This part carries a transformer's winding, core and 16 terminal pins. Datum: middle of the winding axis; X along it, Z toward the circuit board.

- Core: centre leg 12.8 mm at most; window 29.3 mm across, 28.4 mm long; backs 40 (Y) x 12.8 mm (Z), from X = ±14.2 to ±20. Ferrite faces must meet. Clips 12.6 mm wide reach the backs.
- Pins: 0.8 mm square, 1.1 mm over corners, Z = 10.6 to 25.6, X = ±15.24, eight a row at 5.08 mm about Y = 0; 10 N pull each.
- Board face: Z = 21.3; leave 4 mm of bare pin before it.
- Winding section: 160 mm² or more. Lead-outs pass two 1 mm enamelled wires; anchors take 12 N.
- Creepage from pin to core: 8 mm.
- 400 V, 115 °C, UL 94 V-0.
- Ends distinguishable.
- Room: 52 (X) x 50 mm (Y), 40 mm from the board.
- 500,000 a year.

Core fit, insulation and wire anchorage all fall to one piece, so I mould it in V-0 PBT with 30% glass, good for 130 °C. The mould parts at the tube's axis; two slides form the bore and cradles.

A 13.1 mm bore in a 15 mm tube, with flanges about 1 mm thick, leaves 25.8 x 7 = 180 mm² for wire. The spool is 28.1 mm long, so the ferrite closes first.

Pin blocks rise to Z = 16.5 mm. That puts 9.8 mm between bare pin and core room, and leaves 4.8 mm for wraps above. Their 1.0 mm holes, with flats 0.8 mm apart, grip the pins' corners over most of 5.9 mm. Slots between blocks are 2.24 mm wide at the floor.

Two posts a block hold the lead. At 12 N on the longer tip, bending is 12 x 3.3 / (π x 1.68³ / 32) = 85 MPa; the fillet's higher peak needs a test.

Four corner feet meet the board. One long rib marks an end.

CAD program (build123d, mm):

```python
"""Body."""

from math import hypot, radians, tan
from build123d import *

DRAFT = 0.5
EDGE_R = 0.25  # on the edges that the wire passes
BORE_D = 13.1  # at the middle
BORE_MOUTH_D = 13.2  # all the draft that the ETD39 bore of 13.1 +0.1 allows
BORE_LEAD = 0.5  # chamfer for the centre leg and the mandrel
TUBE_D = 15
FLANGE_D = 29
SPOOL_L = 28.1
WINDING_L = 25.8
FLANGE_CONE = 2  # the flanges thin toward their rims
ROOT_R = 0.4
NOTCH_W = 8  # lead-out notch opposite the pins
TIP_R = 0.8
CRADLE_W = 40.4
CRADLE_H = 13.4
CRADLE_LEAD = 0.3  # chamfer on shelves and side walls
FRAME_X = 13.5
SIDE_X = 17.8
FRAME_W = 42.4
SHELF_Z = 8.5
SHELF_TAPER = 0.3
STEP_X = 16  # shelves and corner walls have their full width from here outward
STEP_R = 0.5  # their blend into the side walls
END_X = 22.8
BODY_W = 44
LUG_H = 6.4
LUG_L = 2.2  # with its root in the wall
LUG_LAND = 0.4
WALL_Z = 15.2
WALL_R = 0.6
WEB_T = 1
SHOULDER_X = 18.5
SHOULDER = 2
FOOT_Z = 21.3
FOOT_TAPER = 0.1
FOOT_LEAN = 3  # of the outer side, above the wall
GUSSET_Y = 5.7
GUSSET_T = 1
GUSSET_Z = 11.7
GUSSET_L = 4  # the three sloped ones
PINS_A_ROW = 8
PITCH = 5.08
ROW_GAP = 30.48
PIN_W = 0.8
PIN_L = 15  # both ends alike
PIN_TIP_Z = 25.6
HOLE_D = 1  # +-0.02: tight on the pin's corners all the way down; four flats at PIN_W take side loads
MOUTH_D = 1.4  # 90 degree lead-in
BLOCK_L = 3.3
BLOCK_W = 2.7
BLOCK_H = 9  # with its root in the shelf
BLOCK_Z = 16.5
BLOCK_R = 0.4
POST_D = 1.5
POST_ROOT_D = 1.75
POST_R = 0.4  # root fillet
POSTS = ((14.7, 20.9), (11.2, 19.8))  # Z, and X of the tip
SLOPE = tan(radians(DRAFT))
ROW = [(i - (PINS_A_ROW - 1) / 2) * PITCH for i in range(PINS_A_ROW)]
PIN_Z = PIN_TIP_Z - PIN_L
ON_BASE = (Align.CENTER, Align.MIN)


def drafted(sketch, plane, length, angle=DRAFT, both=False):
    """The sketch extruded from its plane, its sides leaning in along the plane's normal."""
    with BuildPart() as prism:
        extrude(sketch, amount=length, dir=plane.z_dir, both=both)
        draft(prism.faces().filter_by(plane, reverse=True), plane, angle)
    return prism.part


def edges_at(builder, points):
    """The edge nearest to each point."""
    return [builder.edges().sort_by_distance(point)[0] for point in points]


def half_spool():
    """Half the tube and one flange, with its notch and wire slots."""
    rim_x = WINDING_L / 2 + (FLANGE_D - TUBE_D) / 2 * tan(radians(FLANGE_CONE))
    with BuildPart() as spool:
        with BuildSketch() as section:
            Polygon((0, BORE_D / 2), (SPOOL_L / 2, BORE_MOUTH_D / 2), (SPOOL_L / 2, FLANGE_D / 2),
                    (rim_x, FLANGE_D / 2), (WINDING_L / 2, TUBE_D / 2), (0, TUBE_D / 2), align=None)
            chamfer(section.vertices().sort_by_distance((SPOOL_L / 2, BORE_MOUTH_D / 2))[0], BORE_LEAD)
            fillet(section.vertices().sort_by_distance((WINDING_L / 2, TUBE_D / 2))[0], ROOT_R)
        revolve(axis=Axis.X)
        with BuildSketch(Plane.YZ) as outline:
            Circle(FLANGE_D / 2)
            with Locations((0, -SHELF_Z)):
                Trapezoid(NOTCH_W, FLANGE_D / 2 - SHELF_Z, 90 + DRAFT, rotation=180, align=ON_BASE, mode=Mode.SUBTRACT)
            fillet(outline.vertices().group_by(Axis.Y)[0], TIP_R)
            with Locations((0, BLOCK_Z)), GridLocations(PITCH, 0, PINS_A_ROW - 1, 1):
                Trapezoid(PITCH - BLOCK_W, BLOCK_Z - SHELF_Z, 90 - DRAFT, rotation=180, align=ON_BASE, mode=Mode.SUBTRACT)
            # beyond the last slots that cross it, the rim ends level with their floors
            with Locations((ROW[1], SHELF_Z), (ROW[-2], SHELF_Z)):
                Rectangle(PITCH, BLOCK_H, align=ON_BASE, mode=Mode.SUBTRACT)
        extrude(amount=SPOOL_L, mode=Mode.INTERSECT)
        cheek = spool.faces().sort_by_distance((WINDING_L / 2, (TUBE_D + FLANGE_D) / 4, 0))[0]
        fillet([e for e in cheek.edges() if all(hypot(v.Y, v.Z) >= SHELF_Z for v in e.vertices())], EDGE_R)
    return spool.part


def core_room():
    """The room for the core's back, which widens outward."""
    with BuildSketch(Plane.YZ.offset(STEP_X)) as window:
        Rectangle(CRADLE_W, CRADLE_H)
    return drafted(window.sketch, Plane.YZ.offset(STEP_X), END_X - STEP_X, -DRAFT, both=True)


def cradle():
    """Two shelves and two side walls round the core, with corner walls, feet and lugs."""
    step, web = Plane.YZ.offset(STEP_X), Plane.YZ.offset(FRAME_X + WEB_T)
    side_y, foot_x, bay_h = FRAME_W / 2, SHOULDER_X + SHOULDER, PIN_TIP_Z - SHELF_Z
    with BuildPart() as frame:
        # side walls
        with BuildSketch(Plane.YZ):
            Polygon((0, -SHELF_Z), (side_y - SHELF_Z * SLOPE, -SHELF_Z), (side_y, 0),
                    (side_y - WALL_Z * SLOPE, WALL_Z), (0, WALL_Z), align=None)
            mirror(about=Plane.YZ)
        extrude(amount=SIDE_X)
        # lugs
        with BuildSketch():
            Polygon((FRAME_X, CRADLE_W / 2), (FRAME_X + LUG_L, CRADLE_W / 2),
                    (FRAME_X + LUG_LAND, BODY_W / 2), (FRAME_X, BODY_W / 2), align=None)
            mirror(about=Plane.XZ)
        extrude(amount=LUG_H / 2, both=True, taper=DRAFT)
        # shelves
        with BuildSketch(step, mode=Mode.PRIVATE) as shelves:
            Polygon((0, -FOOT_Z), (BODY_W / 2, -FOOT_Z), (BODY_W / 2, WALL_Z),
                    (BODY_W / 2 - (PIN_TIP_Z - WALL_Z) * tan(radians(FOOT_LEAN)), PIN_TIP_Z), (0, PIN_TIP_Z), align=None)
            mirror(about=Plane.YZ)
            Rectangle(BODY_W, CRADLE_H, mode=Mode.SUBTRACT)
        add([drafted(shelf, step, END_X - STEP_X) for shelf in shelves.sketch.faces()])
        add(core_room(), mode=Mode.SUBTRACT)
        # bay for the pin blocks, between the corner walls
        with BuildSketch(web, mode=Mode.PRIVATE) as bay:
            with Locations((0, PIN_TIP_Z)):
                Trapezoid(CRADLE_W + 2 * bay_h * SLOPE, bay_h, 90 - DRAFT, rotation=180, align=ON_BASE)
            fillet(bay.vertices().group_by(Axis.Y)[0], WALL_R)
        add(drafted(bay.sketch, web, END_X, -DRAFT), mode=Mode.SUBTRACT)
        with Locations((FRAME_X, 0, SHELF_Z)):
            Box(2 * WEB_T, ROW[-1] - ROW[0], WALL_Z, align=(Align.CENTER, *ON_BASE), mode=Mode.SUBTRACT)
        # side outline, with the feet
        with BuildSketch(Plane.XZ):
            Polygon((FRAME_X, 0), (FRAME_X + SHELF_Z * SLOPE, -SHELF_Z), (SPOOL_L / 2, -SHELF_Z),
                    (END_X, SHELF_TAPER - SHELF_Z), (END_X, WALL_Z), (END_X - FOOT_TAPER, FOOT_Z),
                    (foot_x + FOOT_TAPER, FOOT_Z), (foot_x, WALL_Z + SHOULDER),
                    (SHOULDER_X, WALL_Z), (FRAME_X + WALL_Z * SLOPE, WALL_Z), align=None)
        extrude(amount=BODY_W, both=True, mode=Mode.INTERSECT)
        # slot floors, blends and lead-ins
        fillet(edges_at(frame, [(FRAME_X, 0, SHELF_Z)]), BLOCK_R)
        blends = ((STEP_X, (CRADLE_H / 2 + SHELF_Z) / 2), ((STEP_X + SIDE_X) / 2, CRADLE_H / 2))
        fillet(edges_at(frame, [(x, y, up * z) for x, z in blends for y in (-side_y, side_y) for up in (-1, 1)]), STEP_R)
        mouth = [p for side in (-1, 1) for p in ((END_X, 0, side * CRADLE_H / 2), (SIDE_X, side * CRADLE_W / 2, 0))]
        chamfer(edges_at(frame, mouth), CRADLE_LEAD)
    return frame.part


def pin_block():
    """One block with its pin hole and two tie posts."""
    top = Plane.XY.offset(BLOCK_Z)
    with BuildPart() as block:
        with BuildSketch(top, mode=Mode.PRIVATE) as plan, Locations((FRAME_X + BLOCK_Z * SLOPE + BLOCK_L / 2, 0)):
            Rectangle(BLOCK_L, BLOCK_W)
        add(drafted(plan.sketch, top, -BLOCK_H))
        fillet(block.edges() - block.edges().group_by(Axis.Z)[0], BLOCK_R)
        for z, tip_x in POSTS:
            length = tip_x - STEP_X
            with Locations(Plane.YZ.offset(STEP_X + length / 2)), Locations((0, z)):
                Cone(POST_ROOT_D / 2, POST_D / 2, length)
            root, *_, tip = block.edges(Select.LAST).sort_by(Axis.X)
            fillet(tip, EDGE_R)
            fillet(root, POST_R)
        with BuildSketch(top), Locations((ROW_GAP / 2, 0)):
            Circle(HOLE_D / 2)
            Rectangle(PIN_W, PIN_W, mode=Mode.INTERSECT)
        extrude(amount=PIN_Z - BLOCK_Z, mode=Mode.SUBTRACT)
        with Locations((ROW_GAP / 2, 0, BLOCK_Z)):
            Cone(0, MOUTH_D / 2, MOUTH_D / 2, align=(Align.CENTER, Align.CENTER, Align.MAX), mode=Mode.SUBTRACT)
    return block.part


def gusset():
    """One sloped rib from the flange to the shelf."""
    with BuildPart() as rib:
        with BuildSketch(Plane.XZ), Locations((SPOOL_L / 2, -GUSSET_Z)):
            Polygon((0, 0), (GUSSET_L, GUSSET_L), (0, GUSSET_L), align=None)
        extrude(amount=GUSSET_T / 2, both=True)
        draft(rib.faces().filter_by(Axis.Y), Plane.YZ.offset(SPOOL_L / 2), DRAFT)
    return rib.part


end = Plane.YZ.offset(-END_X)
with BuildPart() as body:
    add([half_spool(), cradle()])
    block, brace = pin_block(), gusset()
    with Locations([(0, y) for y in ROW]):
        add(block)
    with Locations((0, -GUSSET_Y), (0, GUSSET_Y)):
        add(brace)
    mirror(about=Plane.YZ)
    # pin 1 rib
    with BuildSketch(end, mode=Mode.PRIVATE) as rib, Locations((-GUSSET_Y, -GUSSET_Z)):
        Rectangle(GUSSET_T, GUSSET_L, align=ON_BASE)
    add(drafted(rib.sketch, end, END_X - SPOOL_L / 2, -DRAFT))

result = body.part
```
